Small job: the button between a finger and a push switch on a servo drive's front.

Measure from the panel's outer face. The panel is 2 mm thick, with an 8.5 mm round hole for each button. Behind it the switch's plunger, 3.5 mm across, ends 0.8 deep when released and moves 0.25. The switch body begins 4.2 deep and is 6 square. Neighbouring buttons are 12 apart. A printed film 0.25 thick lies on the panel, and the button should still be felt above it when pressed. A cover closes 1.5 above the panel.

The button must not fall out of the front, and it must never hold its switch down, whatever the tolerances. A finger pushes with a few newtons. There are five in a drive, so 100,000 a year.

Two demands pull against each other: the cap must be trapped, yet never press on its switch by itself. A 9.8 mm rim behind the 8.5 mm hole traps it. The rim stands 0.5 mm clear of the panel's back, so the panel cannot push the cap down onto the switch.

The cap is 4.1 mm high and 8 mm across at the top, 8.1 mm at the rim for draft, which leaves at least 0.2 mm round it. It stands 0.6 mm out of the panel. Pressed, it is still 0.1 mm above the film, and the rim stays 0.45 mm off the switch body.

A blind socket of 3.7 mm grips the 3.5 mm plunger between three sharp ribs, so cap and plunger move as one and nothing rattles. It is 2.7 mm deep and leaves a 1.4 mm top.

A plain socket of 3.42 mm would be too tight to press on. With both plastics near 2 GPa, 0.08 mm of interference all round gives about 19 MPa on 26 mm² of plunger, and at a friction of 0.25 a push of about 120 N; small push switches commonly bear 30 to 50 N at their stop. The ribs run along the socket, 0.14 mm high, and their tips lie on the 3.42 mm circle. Only the tips crush, each to a strip 0.08 mm wide and 2.4 mm long: about 100 MPa on 0.58 mm² in all, at the same friction, makes a push of about 14 N.

ABS moulds cleanly, and ribs of it give as the plunger goes in. The shape is round and stepped one way, so a simple two-plate mould parts at the back of the rim. The top edge has a 0.6 mm radius for the finger.

CAD program (build123d, mm):

```python
"""Key cap.

z = 0 is the back of the rim, 3.5 behind the panel's outer face, and z runs toward the finger.
PANEL_BACK and PANEL_BOARD_BACK are depths behind the drive's front face, which stands 3 ahead of the panel's outer face.
"""

from build123d import *

WALL = 2
PANEL_BACK = 3
KEY_D = 8
KEY_PROUD = 0.6
PLUNGER_D = 3.5
SWITCH_H = 7
PANEL_BOARD_BACK = 10.8


def outline(corners, plane=Plane.XY):
    """A closed sketch through corners (x, y) or (x, y, radius)."""
    with BuildSketch() as sketch:
        Polygon(*[c[:2] for c in corners], align=None)
        for radius in sorted({c[2] for c in corners if len(c) > 2 and c[2]}):
            rounded = [Vector(c[:2]) for c in corners if c[2:] == (radius,)]
            fillet([v for v in sketch.vertices() if any((Vector(v) - p).length < 1e-6 for p in rounded)], radius)
    face = sketch.face()
    return plane * (face if face.normal_at().Z > 0 else -face)


def section(corners):
    """Half a section (radius, z) of a round piece."""
    return outline(corners, Plane.XZ)


KEY_RIM_D, KEY_RIM_T, KEY_GAP = 9.8, 1, 0.5  # the rim keeps the cap in, and stands clear of the wall so that no key is held down
KEY_BACK = PANEL_BACK + WALL + KEY_GAP + KEY_RIM_T
KEY_SOCKET = KEY_BACK + SWITCH_H - PANEL_BOARD_BACK
KEY_BORE_D, KEY_RIBS = 3.7, 3  # only the tips of the ribs grip the plunger, so that a light push seats the cap

r, top, bore, tip = KEY_D / 2, KEY_BACK - PANEL_BACK + KEY_PROUD, KEY_BORE_D / 2, PLUNGER_D / 2 - 0.04
root = bore + 0.1
with BuildPart() as cap:
    revolve(section([(bore, 0), (KEY_RIM_D / 2, 0), (KEY_RIM_D / 2, KEY_RIM_T), (r + 0.05, KEY_RIM_T), (r, top, 0.6), (0, top), (0, KEY_SOCKET), (bore, KEY_SOCKET)]), Axis.Z)
    # Crush ribs with a tip of 90 degrees, rooted in the wall and the floor of the socket
    for k in range(KEY_RIBS):
        extrude(Rot(0, 0, 360 * (k + 0.5) / KEY_RIBS) * outline([(tip, 0), (root, tip - root), (root, root - tip)]), KEY_SOCKET + 0.1)
    # Lead-in for the plunger, across socket and ribs
    revolve(section([(0, -0.1), (tip + 0.4, -0.1), (0, tip + 0.3)]), Axis.Z, mode=Mode.SUBTRACT)

result = cap.part
```
